This is the body of a sealed 0.8 kW servo motor. It holds the stator, joins two end shields and sheds heat. Datum: front face, z rearward along the axis, y up.

- End shields at z 0 and 190, each with a 91 j6 spigot 6.5 long
- Stator 90.09 across, z 74 to 158, to be tight by 0.09 to 0.125 and stopped at its front
- A connector with a back curved to 87.9 is glued in ahead of the stator
- Front: M4 screws at (±44.5, ±29), reaching in 12.3; 3 mm dowel at (39, −29), 7 deep
- Rear: M5 screws on a 105 circle at 45°, reaching in 19.5; 3 mm dowel at (22, −46), 7 deep
- Machine bolts on a 115 circle at 45° need 17 across up to z 28
- M5 set screw into the stator from below at z 116, set in adhesive that locks it and shuts its hole
- Rating plate 52 x 55 on top
- Outside within 105 square; 12 Nm; IP65; 2000 a year

One section serves the whole length, so I extrude it in 6063-T6 and saw it off. The 88 bore fits the connector as extruded. From z 74 rearward it is bored out to 90 M7, and the step left there stops the stack. Both ends are bored to 91 H6, 7.5 deep, so the spigots never bottom.

The outline is 100 across. Round ribs of 6 mm radius in the corners carry the M5 threads. Those threads start 7 mm down, which gives the screws length to stretch. At the front the ribs are milled away 17 across and 28 long for the machine's bolts.

Grooves 3 and 4 deep on all four sides add about 76 mm to an outline of some 400, a fifth more cooling surface. The thinnest wall over the stator is about 3.8, at the foot of a side groove. The top keeps a flat nearly 54 wide for the plate.

The model, in CadQuery:

```python
"""Housing."""

import math
import cadquery as cq

PITCH = {3: 0.5, 4: 0.7, 5: 0.8, 6: 1, 10: 1.5, 20: 1.5}
TAP_DRILL = {3: 2.5, 4: 3.3, 5: 4.2, 6: 5, 20: 18.5}
CLEARANCE = {3: 3.4, 4: 4.5, 5: 5.5}
DRILL_POINT = 118
ROOT_R = 0.4
BOLT_CIRCLE = 115
COLLAR_END = 17
FLANGE_SCREW_X, FLANGE_SCREW_Y = 44.5, 29
BOLT_ROOM_D = 17
FRAME, HOUSING_L = 100, 190
SIDE_BAND, TOP_BAND = 67, 68
SIDE_GROOVES = [(12.5, 17.5, 3), (20, 25, 4)]  # from, to, depth
TOP_GROOVES = [(27.5, 32, 4)]
RIB_R = 0.6
TIE_CIRCLE, LOBE_R = 105, 6
RELIEF_L = 28
EXTRUDED_BORE = 88
REGISTER_D = 91
REGISTER_L = 6.5
REGISTER_LEAD_IN = 0.8
DOWEL_HOLE_D = 2.98
DOWEL_HOLE = 8.5
FRONT_DOWEL, REAR_DOWEL = (39, -29), (22, -46)
FLANGE_THREAD, TIE_THREAD, TIE_STRETCH = 14.5, 21, 7  # the tie screws' threads begin so deep, for length to stretch
STATOR_D = 90
SHEET_T, SHEETS, STACK_Z = 0.5, 168, 91
STACK_L = SHEET_T * SHEETS
STATOR_SCREW_Z = STACK_Z + STACK_L / 2


def slope(degrees):
    return math.tan(math.radians(degrees))


def polar(radius, degrees):
    return radius * math.cos(math.radians(degrees)), radius * math.sin(math.radians(degrees))


def ring_of(diameter, count, start=0):
    return [polar(diameter / 2, start + k * 360 / count) for k in range(count)]


def four(x, y):
    return [(x, y), (-x, y), (-x, -y), (x, -y)]


def all_round(quadrant):
    """A whole outline from its first quadrant."""
    half = quadrant + [(-x, y) for x, y in reversed(quadrant)]
    return half + [(x, -y) for x, y in reversed(half)]


def drill_depth(d, thread_l):
    return thread_l + 3 * PITCH[d]


def blind_hole(d, depth, tip_d=None):
    """A drilled hole down from z = 0; with tip_d, a thread of diameter d over its tap drill."""
    r = (tip_d or d) / 2
    floor = drill_depth(d, depth) if tip_d else depth
    step = [(d / 2, -depth), (r, -depth)] if tip_d else []
    points = [(0, 0), (d / 2, 0), *step, (r, -floor), (0, -floor - r / slope(DRILL_POINT / 2))]
    return cq.Workplane("XZ").polyline(points).close().revolve(360, (0, 0), (0, 1))


def tapped_hole(d, depth):
    return blind_hole(d, depth, TAP_DRILL[d])


def holes_at(plane, points, hole):
    """Copies of a hole, down from the plane at each point."""
    return cq.Workplane(plane).pushPoints(points).eachpoint(lambda place: hole.val().moved(place), True)


def facing_back(z):
    """The face at z that looks toward -z."""
    return cq.Plane(origin=(0, 0, z), xDir=(1, 0, 0), normal=(0, 0, -1))


def seen_from_front(points):
    return [(x, -y) for x, y in points]


FLANGE_SCREWS = four(FLANGE_SCREW_X, FLANGE_SCREW_Y)
BOLT_HOLES = ring_of(BOLT_CIRCLE, 4, 45)
TIE_SCREWS = ring_of(TIE_CIRCLE, 4, 45)


def extruded_housing():
    """The extruded outline: grooves on all four sides, and a round rib in each corner."""
    half, (lobe, _) = FRAME / 2, TIE_SCREWS[0]
    side = [corner for a, b, depth in SIDE_GROOVES for corner in ((half, a), (half - depth, a), (half - depth, b), (half, b))]
    top = [corner for a, b, depth in TOP_GROOVES for corner in ((b, half), (b, half - depth), (a, half - depth), (a, half))]
    corners = side + [(half, SIDE_BAND / 2), (TOP_BAND / 2, SIDE_BAND / 2), (TOP_BAND / 2, half)] + top
    ribs = cq.Workplane("XY").pushPoints(TIE_SCREWS).circle(LOBE_R).extrude(HOUSING_L)
    return (
        cq.Workplane("XY")
        .polyline(all_round(corners))
        .close()
        .extrude(HOUSING_L)
        .union(ribs)
        .edges("|Z")
        .filter(lambda e: min(abs(abs(e.Center().x) - lobe), abs(abs(e.Center().y) - lobe)) > 1e-3)
        .fillet(RIB_R)
        .cut(cq.Workplane("XY").circle(EXTRUDED_BORE / 2).extrude(HOUSING_L))
    )


STACK_SEAT = STACK_Z - COLLAR_END
REGISTER_DEPTH = REGISTER_L + 1

# registers and the stator's seat
bores = (
    cq.Workplane("XZ")
    .moveTo(0, -1)
    .lineTo(REGISTER_D / 2 + REGISTER_LEAD_IN, -1)
    .lineTo(REGISTER_D / 2 + REGISTER_LEAD_IN, 0)
    .lineTo(REGISTER_D / 2, REGISTER_LEAD_IN)
    .lineTo(REGISTER_D / 2, REGISTER_DEPTH - ROOT_R)
    .tangentArcPoint((-ROOT_R, ROOT_R))
    .lineTo(EXTRUDED_BORE / 2 - 1, REGISTER_DEPTH)
    .lineTo(EXTRUDED_BORE / 2 - 1, STACK_SEAT)
    .lineTo(STATOR_D / 2, STACK_SEAT)
    .lineTo(STATOR_D / 2, HOUSING_L - REGISTER_DEPTH - 2)
    .lineTo(REGISTER_D / 2, HOUSING_L - REGISTER_DEPTH)
    .lineTo(REGISTER_D / 2, HOUSING_L - REGISTER_LEAD_IN)
    .lineTo(REGISTER_D / 2 + REGISTER_LEAD_IN, HOUSING_L)
    .lineTo(REGISTER_D / 2 + REGISTER_LEAD_IN, HOUSING_L + 1)
    .lineTo(0, HOUSING_L + 1)
    .close()
    .revolve(360, (0, 0), (0, 1))
)
housing = extruded_housing().cut(bores)

# room for the mounting bolts
housing = housing.cut(cq.Workplane("XY").pushPoints(BOLT_HOLES).circle(BOLT_ROOM_D / 2).extrude(RELIEF_L))

# screw and dowel holes in both ends
front = facing_back(0)
rear = cq.Plane(origin=(0, 0, HOUSING_L), xDir=(1, 0, 0), normal=(0, 0, 1))
dowel_hole = blind_hole(DOWEL_HOLE_D, DOWEL_HOLE)
housing = (
    housing
    .cut(holes_at(front, FLANGE_SCREWS, tapped_hole(4, FLANGE_THREAD)))
    .cut(holes_at(front, seen_from_front([FRONT_DOWEL]), dowel_hole))
    .cut(holes_at(rear, TIE_SCREWS, tapped_hole(5, TIE_THREAD)))
    .cut(holes_at(rear, TIE_SCREWS, blind_hole(CLEARANCE[5], TIE_STRETCH)))
    .cut(holes_at(rear, [REAR_DOWEL], dowel_hole))
)

# M5 in the underside for the stator screw
housing = housing.cut(
    cq.Workplane("XZ", origin=(0, 0, STATOR_SCREW_Z - COLLAR_END)).circle(5 / 2).extrude(FRAME)
)

result = housing
```
